The front face of a tilling robot's body shell, 200 a year. It closes the gap between four neighbouring sheets and holds lamps and sensors.

Datum: the centre plane and the face's lower edge. The upper neighbour meets it at a height of 219 mm, the lower one at 0. Both edges run straight across for 105 mm to each side of the centre, then slant back to the side walls, 573 mm out and 75 mm further back.

Each slanted part takes a lamp housing with a mouth of 332 x 137 mm, its middle 185 mm along the slant and 116 mm up. Each also takes a range sensor with an M16 thread and a 25 mm bezel, well clear of the lamp. A camera with an M32 thread and a 66 mm bezel looks ahead from the centre, as high as it can.

Lamps weigh 0.6 kg each. The face sees rain, dust and vibration.

Three flat facets meet at only 9°, so one sheet with two shallow folds makes the whole face. Three separate pieces would need two more welds, ground smooth where everyone looks.

It is 1.5 mm DC01, laser-cut with all its openings, folded, then welded to its neighbours and painted with them.

The lamp openings are 330 x 135 mm, 1 mm smaller on every side than the housings' mouths, which leaves room to line them up. They start 20 mm from the folds, which leaves the brake some flat sheet to hold. Above each a strip of 36 mm remains, and 48 mm below. The housings, welded in behind, stiffen the sheet again.

The range sensors sit in 16.5 mm holes, 400 mm along the slant and level with the lamps' middles. That is 50 mm outside the openings and 74 mm from the side wall. The camera's 32.5 mm hole is 175 mm up, so its bezel ends 11 mm below the upper edge.

The part in build123d (millimetres):

```python
"""Nose. x runs across from the centre plane, y to the rear and z up. The face's lower edge lies at z = 495, and its middle facet at y = -823."""

import math
from build123d import *

def corners(dx, dy, centre=(0, 0)):
    return [(centre[0] + a * dx / 2, centre[1] + b * dy / 2) for a, b in ((-1, -1), (1, -1), (1, 1), (-1, 1))]


def flip(*points):
    """The same points on the other side of the robot."""
    return [(-p[0], *p[1:]) for p in points]


SIDES = (-1, 1)
AHEAD = (0, -1, 0)
SLOPE = 9.6  # of the bonnet, in degrees
FALL = math.tan(math.radians(SLOPE))
SKIN, SKIN_BEND = 1.5, 2
BODY_X, DECK_Z = 573, 913
SHOULDER_DROP = 68
KINK_Y = 25  # where the bonnet meets the level deck
NOSE_X, NOSE_Y, NOSE_CORNER_Y, NOSE_LOW = 105, -823, -748, 495
BROW_Z = DECK_Z - SHOULDER_DROP - (KINK_Y - NOSE_CORNER_Y) * FALL
NOSE_TOP = [(NOSE_X, NOSE_Y, BROW_Z), (BODY_X, NOSE_CORNER_Y, BROW_Z)]
NOSE_FOOT = [(x, y, NOSE_LOW) for x, y, _ in NOSE_TOP]
CHEEK_WAY = (Vector(NOSE_TOP[1]) - Vector(NOSE_TOP[0])).normalized()
NOSE_FACE = Plane((0, NOSE_Y, 0), (1, 0, 0), AHEAD)
LAMP_ALONG, LAMP_Z = 185, 611  # middle of a recess, along the nose's slanted facet
RECESS = (330, 135)
LAMP_FACES = {side: Plane((side * (NOSE_X + LAMP_ALONG * CHEEK_WAY.X), NOSE_Y + LAMP_ALONG * CHEEK_WAY.Y, LAMP_Z), (side * CHEEK_WAY.X, CHEEK_WAY.Y, 0), (side * CHEEK_WAY.Y, -CHEEK_WAY.X, 0)) for side in SIDES}
SONAR_AT, CAMERA_AT = (215, 0), (0, 670)


def outline(*points):
    """A flat face through points (x, y) or (x, y, corner radius)."""
    with BuildSketch() as flat:
        area = sum(a[0] * b[1] - a[1] * b[0] for a, b in zip(points, points[1:] + points[:1]))
        Polygon(*[p[:2] for p in points[:: 1 if area > 0 else -1]], align=None)
        for x, y, r in (p for p in points if len(p) == 3):
            fillet(flat.vertices().sort_by_distance((x, y, 0))[0], r)
    return flat.sketch


def folded(base, out, flanges, t, r):
    """A folded sheet. base and each flange are the corners of a flat facet of one skin, and the metal lies toward out.
    A flange is (number of the facet that it hangs on, corners); its first two corners lie on the fold."""
    facets = [[Vector(p) for p in f] for f in (base, *(f for _, f in flanges))]
    faces = [Face(Wire.make_polygon(f)) for f in facets]
    normals, folds = [faces[0].normal_at() * math.copysign(1, faces[0].normal_at().dot(Vector(out)))], []
    for child, (parent, _) in enumerate(flanges, 1):
        p, n = facets[child][0], normals[parent]
        along = (facets[child][1] - p).normalized()
        a, b = [(v - along * v.dot(along)).normalized() for v in (p - faces[parent].center(), faces[child].center() - p)]
        angle, axis = a.get_angle(b), a.cross(b).normalized()
        radius = -r if b.dot(n) < 0 else r + t
        back = abs(radius) * math.tan(math.radians(angle / 2))
        normals.append(n.rotate(Axis((0, 0, 0), axis), angle))
        faces[parent] = faces[parent].split(Plane(p - a * back, z_dir=-a))
        faces[child] = faces[child].split(Plane(p + b * back, z_dir=b))
        folds.append((parent, child, p - a * back, p + b * back, along, n, radius, axis, angle))
    solids = [Solid.extrude(f, n * t) for f, n in zip(faces, normals)]
    for parent, child, start, end, along, n, radius, axis, angle in folds:
        spans = [[(Vector(v) - q).dot(along) for v in faces[k].vertices() if (Vector(v) - q).cross(along).length < 1e-4] for k, q in ((parent, start), (child, end))]
        first, last = start + along * max(map(min, spans)), start + along * min(map(max, spans))
        solids.append(Solid.revolve(Face(Wire.make_polygon([first, last, last + n * t, first + n * t])), angle, Axis(start + n * radius, axis)))
    return solids[0].fuse(*solids[1:], tol=1e-4).clean()


def window(w, h, r, centre=(0, 0)):
    return outline(*[(*p, r) for p in corners(w, h, centre)])


def holes(d, points, plane=Plane.XY, reach=40):
    """Holes square to a plane, through all that lies within reach of it."""
    with Locations(*[plane.location * Pos(*p) for p in points]):
        Cylinder(d / 2, 2 * reach, mode=Mode.SUBTRACT)


def three_facets(upper, lower):
    """A band across the nose: its middle facet and the two that are folded back."""
    wing = [upper[0], lower[0], lower[1], upper[1]]
    return folded([upper[0], lower[0], *flip(lower[0], upper[0])], AHEAD, [(0, wing), (0, flip(*wing))], SKIN, SKIN_BEND)


with BuildPart() as nose:
    add(three_facets(NOSE_TOP, NOSE_FOOT))
    for face in LAMP_FACES.values():
        extrude(face * window(*RECESS, 6), 5, both=True, mode=Mode.SUBTRACT)
        holes(16.5, [SONAR_AT], face)
    holes(32.5, [CAMERA_AT], NOSE_FACE)

result = nose.part
```
